- Outer housing over the crank and hydraulic cylinder of a knee brace, on the outside of the thigh. It meets knocks from chairs and doors, and light rain.
- Datum: knee axis = Z outward, frame's back z 0, X up, Y forward.
- Frame: plate with its front at z 8 and M3 clearance holes at (86, −19), (103, 19), (234, 19), screwed from behind. The plate spans y ±22.5 up to x 260. A horn on it slopes up from z 29 at x 106 and stands at z 44 from x 118 to 132, y −0.8 to 6.5. A separate 2 mm back cover fits between this piece's sides with 0.3 mm play, behind the plate and under the same screws.
- Cylinder: x 132–204, y −24.5 to 25 up to z 21 and y −14 to 25 from there up to z 36, its front top edge chamfered 5 mm, with a lug to z 44 at x 132–142. Its rear face at y −14 has an M3 thread at x 186, z 25.5. A bleed screw at x 191, z 14.5 stands out to y −27.7.
- Knee bearing: housing 45 mm wide, from a round end about the knee axis to x 48, up to z 39 with a 4 mm chamfer round its top. The circuit board on it fills x −8 to 42, y ±13, up to z 42 with its screws; plugs at x 42 reach z 44. From x 61 to 109 nothing passes z 35.
- A rear hose runs at y −18, z 14.5 above the cylinder. Two 11 mm hoses leave the top at y ±7.5, z 29, through a separate two-part cap that this piece must hold.
- Nothing may pass z 55.
- 150 a year; no mould.

At this volume, and with no mould allowed, I sinter the cover in PA12 with a 1.6 mm wall. Flat facets with broad chamfers stiffen so thin a wall.

The outline follows what lies inside. The knee end is round, 52 mm wide and up to z 45, and a bulge to z 49 above it clears the plugs. The neck drops to z 37 over the low stretch, and the body widens to 60–64 mm over the cylinder.

Three lugs, 7.6 mm across and 6 mm high, stand on the frame's plate and take threaded inserts, so those screws come from behind and don't show. Beside the lug at (234, 19) the wall tapers, and its inner face runs from y 27.7 to 26.4. Ended at y 27.2, the lug would join the wall on only 4.6 of its 7.6 mm and leave a slit up to 0.5 mm wide. So it runs out to y 27.9, just inside the outer face, and joins the wall on its full width. The rear hose leaves no room for a fourth lug. There an 8 mm boss reaches in from the side wall to the cylinder's rear face, with a countersunk M3 screw through it.

The head tapers to 36 mm at the top. A cap whose foot widens downward can't pull out of it, and a small inner ledge stops the cap from sinking in.

The part in CadQuery (millimetres):

```python
"""Module cover."""

import math
import cadquery as cq

COVER_WALL, COVER_EDGE, COVER_PLAY, BACK = 1.6, 3, 0.3, -2
COVER_ROWS = [
    (0, 26, BACK, 45, 9, 10, 0), (23, 26, BACK, 45, 9, 10, 0),  # round end
    (33, 31, BACK, 49, 11, 10, 0), (39, 31, BACK, 49, 11, 10, 0),  # bulge
    (61, 25, BACK, 37, 9, 7, 0), (109, 25, BACK, 37, 9, 7, 0.3),  # neck
    (110, 28, BACK, 42, 16, 9, 0.3), (118, 32, BACK, 47, 22, 11, 0.2), (143, 32, BACK, 47, 22, 11, 0),  # band
    (155, 30, BACK, 47, 20, 14, 0), (226, 30, BACK, 47, 20, 14, 0),  # body
    (238, 28, BACK, 46, 18, 19, 0), (260, 28, BACK, 45, 18, 19, 0), (280, 18, 14, 41, 7, 6, 0),  # head
]
NECK_ROW, STEP_INSIDE = 5, 2.5
PANEL_FOOT, PANEL_FOOT_Z = [(202, 13), (240, 23), (262, 19)], 39  # raised shield on the head: X, half width
PANEL_TOP, PANEL_TOP_Z = [(213, 8), (238, 13), (253, 12)], 49
COVER_SCREWS = [(86, -19), (103, 19), (234, 19)]
SIDE_SCREW = (186, 25.5)
SIDE_BOSS = 8
LUG_R = 3.8
LUG_H = 6
INSERT_D = 4
CAP_FOOT = 273
CAP_FRONT = 6
HOSE_D = 11
HOSE_Z = 29
BASE_T = 8
BARREL_STEP = (-14, 13)
CLEARANCE = {2.5: 2.7, 3: 3.4, 4: 4.5, 5: 5.5, 6: 6.6}
SUNK_HEAD = 2.24


def rounded(corners):
    """A flat closed wire from corners (x, y, radius)."""
    edges, ends = [], []
    for before, (x, y, r), after in zip(corners[-1:] + corners, corners, corners[1:] + corners[:1]):
        p = cq.Vector(x, y)
        a, b = (cq.Vector(*before[:2]) - p).normalized(), (cq.Vector(*after[:2]) - p).normalized()
        half = a.getAngle(b) / 2
        ends.append((p + a * (r / math.tan(half)), p + b * (r / math.tan(half))))
        if r:
            middle = p + (a + b).normalized() * (r / math.sin(half) - r)
            edges.append(cq.Edge.makeThreePointArc(ends[-1][0], middle, ends[-1][1]))
    edges += [cq.Edge.makeLine(p[1], q[0]) for p, q in zip(ends, ends[1:] + ends[:1])]
    return cq.Wire.assembleEdges(edges)


def cover_section(x, half, back, face, across, down, slant):
    flat = rounded([(-half, back, 0), (half, back, 0), (half, face - down, COVER_EDGE), (half - across, face, COVER_EDGE), (across - half, face, COVER_EDGE), (-half, face - down, COVER_EDGE)])
    plane = cq.Plane(origin=(x + slant * COVER_ROWS[NECK_ROW][3], 0, 0), xDir=(0, 1, 0), normal=(1, 0, slant))
    return flat.moved(cq.Location(plane))


def round_end(x, half, back, face, across, down, slant):
    """Half of the first section, turned about Z."""
    flat = rounded([(0, back, 0), (half, back, 0), (half, face - down, COVER_EDGE), (half - across, face, COVER_EDGE), (0, face, 0)])
    profile = flat.moved(cq.Location(cq.Plane.named("YZ")))
    return cq.Solid.revolve(profile, [], 180, cq.Vector(0, 0, 0), cq.Vector(0, 0, 1))


def room_rows(inset):
    return [(x + STEP_INSIDE * (k == NECK_ROW), half - inset, BACK - 3, face - inset, across - 0.55 * inset, down - 0.55 * inset, slant)
            for k, (x, half, _, face, across, down, slant) in enumerate(COVER_ROWS) if k != NECK_ROW + 1]


def module_body(inset):
    """The module's skin or, with an inset, the room in it, which is open at the back and runs on past the top."""
    rows = COVER_ROWS
    if inset:
        rows = room_rows(inset)
        rows.append((rows[-1][0] + CAP_FRONT + 2, *rows[-1][1:]))
    rows = [(x, half, back * math.hypot(1, slant), face * math.hypot(1, slant), across, down * math.hypot(1, slant), slant) for x, half, back, face, across, down, slant in rows]
    body = cq.Solid.makeLoft([cover_section(*row) for row in rows], True)
    return cq.Workplane(obj=body).union(cq.Workplane(obj=round_end(*rows[0])))


def shield(rows, z):
    points = [(x, y, z) for x, y in rows] + [(x, -y, z) for x, y in rows[::-1]]
    return cq.Wire.makePolygon([cq.Vector(*p) for p in points], close=True)


def cover_half(x):
    return next(row[1] for row in COVER_ROWS if row[0] > x)


panel = cq.Solid.makeLoft([shield(PANEL_FOOT, PANEL_FOOT_Z), shield(PANEL_TOP, PANEL_TOP_Z)], True)
cover = module_body(0).union(cq.Workplane(obj=panel)).cut(module_body(COVER_WALL))

for x, y in COVER_SCREWS:  # lugs that stand on the chassis
    wall = cover_half(x) - 0.1  # just inside the outer face, so that the last lug meets the tapering wall on its full width
    reach = wall - abs(y)
    lug = (
        cq.Workplane("XY", origin=(x, y, BASE_T))
        .circle(LUG_R)
        .extrude(LUG_H)
        .moveTo(0, math.copysign(reach / 2, y))
        .rect(2 * LUG_R, reach)
        .extrude(LUG_H)
        .moveTo(0, 0)
        .circle(INSERT_D / 2)
        .cutBlind(LUG_H)
    )
    cover = cover.union(lug)

x, z = SIDE_SCREW
boss = (  # boss that bears on the barrel
    cq.Workplane("XZ", origin=(x, BARREL_STEP[0], z))
    .circle(SIDE_BOSS / 2)
    .extrude(cover_half(x) + BARREL_STEP[0] - COVER_WALL / 2)
)
cover = (
    cover.union(boss)
    .copyWorkplane(cq.Workplane("XZ", origin=(x, -cover_half(x), z)))
    .pushPoints([(0, 0)])
    .cskHole(CLEARANCE[3], round(SUNK_HEAD * 3, 2), 90, depth=cover_half(x))
)

ledge = (  # ledge under the cap
    cq.Workplane("XY", origin=(CAP_FOOT - COVER_PLAY - COVER_WALL, 0, HOSE_Z + HOSE_D / 2 + 1.5))
    .box(COVER_WALL, 16, 5.5, centered=(False, True, False))
)
cover = cover.union(ledge)

result = cover
```
